We need the heat-exchange surface for the evaporator of a 300 W cabinet cooler. Air at 35 °C is blown straight down through it at 120 m³/h; the refrigerant boils at about 5 °C, so water condenses and has to run off below.

Twelve passes of 7 mm copper tube run horizontally through it and are expanded from inside to grip. From the coil's centre, with y to the rear and z up, the upper row is at z = 9.1 mm, from y = 57.75 to -47.25 in steps of 21. The lower row is at z = -9.1, from y = -57.75 to 47.25.

The end plates' inner faces are 110 mm apart. Free room runs from y = -67 to 65.8 and from z = -19 to 27. Aim for at least 0.4 m² of surface. One set per unit, 3,000 units a year.

Surface is what counts, and 0.4 m² between plates 110 mm apart means many thin sheets. I stamp them from 0.15 mm aluminium 3003, which conducts well and draws into collars, and stack 55 at 2 mm pitch.

Each fin is 130.5 x 36.4 mm. Less the tube holes and collars, one side has 4,217 mm², so 55 x 2 x 4,217 gives 0.46 m². With the air cooling from 35 to about 27 °C, the mean difference to the refrigerant is some 26 K. The fins then need 300 W / (0.46 m² x 26 K) = 25 W/m²K, which forced air should reach; that is still to be tested.

The depth nearly fills the room from front to rear, so little air slips past. The fins stand upright and plain, so water runs down them with the air.

Every collar reaches the next fin. It sets the pitch without spacers and gives the expanded tube a sleeve to press against instead of a 0.15 mm edge.

The collars' bore is 7.2 mm. At 7 mm it would be no wider than the tube before it is expanded, and the tube couldn't be threaded through 55 of them. Expanding then closes the gap of 0.1 mm all round. The same tubes pass through the end plates, so I've asked their designer for 7.2 mm holes too.

The model, in CadQuery:

```python
"""Evaporator fins. The program's x and y are the brief's y and z; its z runs along the tubes to the right, from the first fin's left face, 54 mm left of the coil's centre."""

from math import radians, sin
import cadquery as cq

COIL_TUBE = 7
COLLAR_BORE = COIL_TUBE + 0.2  # lets the tube through before it is expanded
TUBE_PITCH = 21
FIN_EDGE = 7.5
ROW_PITCH = TUBE_PITCH * sin(radians(60))
FIN = 0.15
FIN_PITCH = 2
EVAPORATOR = (6, 110)


def tube_holes(coil):
    """(y, z) of a coil's tubes, from the refrigerant's outlet to its inlet: forward along the upper row, back along the lower."""
    upper = [((coil[0] / 2 - 0.25 - i) * TUBE_PITCH, ROW_PITCH / 2) for i in range(coil[0])]
    return upper + [(-y, -z) for y, z in upper]


def fin_size(coil):
    return (coil[0] - 0.5) * TUBE_PITCH + 2 * FIN_EDGE, 2 * ROW_PITCH


coil = EVAPORATOR

count = coil[1] // FIN_PITCH
height = (count - 1) * FIN_PITCH + FIN

fins = (
    cq.Workplane("XY")
    .pushPoints([(0, 0, i * FIN_PITCH) for i in range(count)])
    .box(*fin_size(coil), FIN, centered=(True, True, False))
)
collars = cq.Workplane("XY").pushPoints(tube_holes(coil)).circle(COLLAR_BORE / 2 + FIN).extrude(height)
bores = cq.Workplane("XY").pushPoints(tube_holes(coil)).circle(COLLAR_BORE / 2).extrude(height)

result = fins.union(collars).cut(bores)
```
